When the needle head of a plate washer is fully up, a slotted light barrier must see it, and this small part on the head's slide cuts the beam. With the head up, and x from the centre line, y from the front edge and z from the bench, the slide's rear face is at y 304, from x 21.5 to 43, with M3 threads at x 26 and 38, z 90. The barrier is fixed to a column on the right. Its beam is at z 115.5, its slot is 3.1 mm wide about y 304.75 and opens to the left, from x 45.2 to a floor at x 52.9. A motor plate overhead has its underside at z 125. The head moves 25 mm down and may overrun 3 mm up. The part carries no load but its own weight, in a dry space. 1,500 a year are needed.

The slide's rear face and the slot lie in line, so a flat piece does the job and no bend can spoil its position. It is laser-cut from 1.5 mm galvanised sheet and tumbled to clear the burrs.

Lying on the slide's face, it fills y 304 to 305.5, in the middle of the slot with 0.8 mm on each side. Two 3.4 mm holes keep it from turning.

From a foot 10 mm high, a finger 6 mm wide rises at the right. Its edge at x 51.5 covers most of the slot's depth and stays 1.4 mm off the floor. Its top is at z 117.5, 2 mm above the beam when the head is up, so the signal is sure there and clears soon after the head starts down. At the full overrun the top reaches z 120.5, still 4.5 mm under the motor plate. All corners are rounded to 1 mm.

CAD program (build123d, mm):

```python
"""Head flag."""

from build123d import *

SHEET = 1.5
CLEAR = {3: 3.4, 4: 4.5}
ARM_X = 19
ARM_T = 2.5
SLIDE_X = (ARM_X + ARM_T, 43)
SLIDE_Y = (160, 304)
Z_FLAG_SCREWS, Z_FLAG_Z = (26, 38), 90
COLUMN_X = 56
Z_SENSOR_Z = 115.5

x0, x1, top = SLIDE_X[0], COLUMN_X - 4.5, Z_SENSOR_Z + 2
with BuildPart() as part:
    with BuildSketch(Plane.XZ.offset(-SLIDE_Y[1])) as side:
        Polygon((x0, Z_FLAG_Z - 5), (x1, Z_FLAG_Z - 5), (x1, top), (x1 - 6, top), (x1 - 6, Z_FLAG_Z + 5), (x0, Z_FLAG_Z + 5), align=None)
        fillet(side.vertices(), 1)
        with Locations(*((x, Z_FLAG_Z) for x in Z_FLAG_SCREWS)):
            Circle(CLEAR[3] / 2, mode=Mode.SUBTRACT)
    extrude(amount=-SHEET)

result = part.part
```
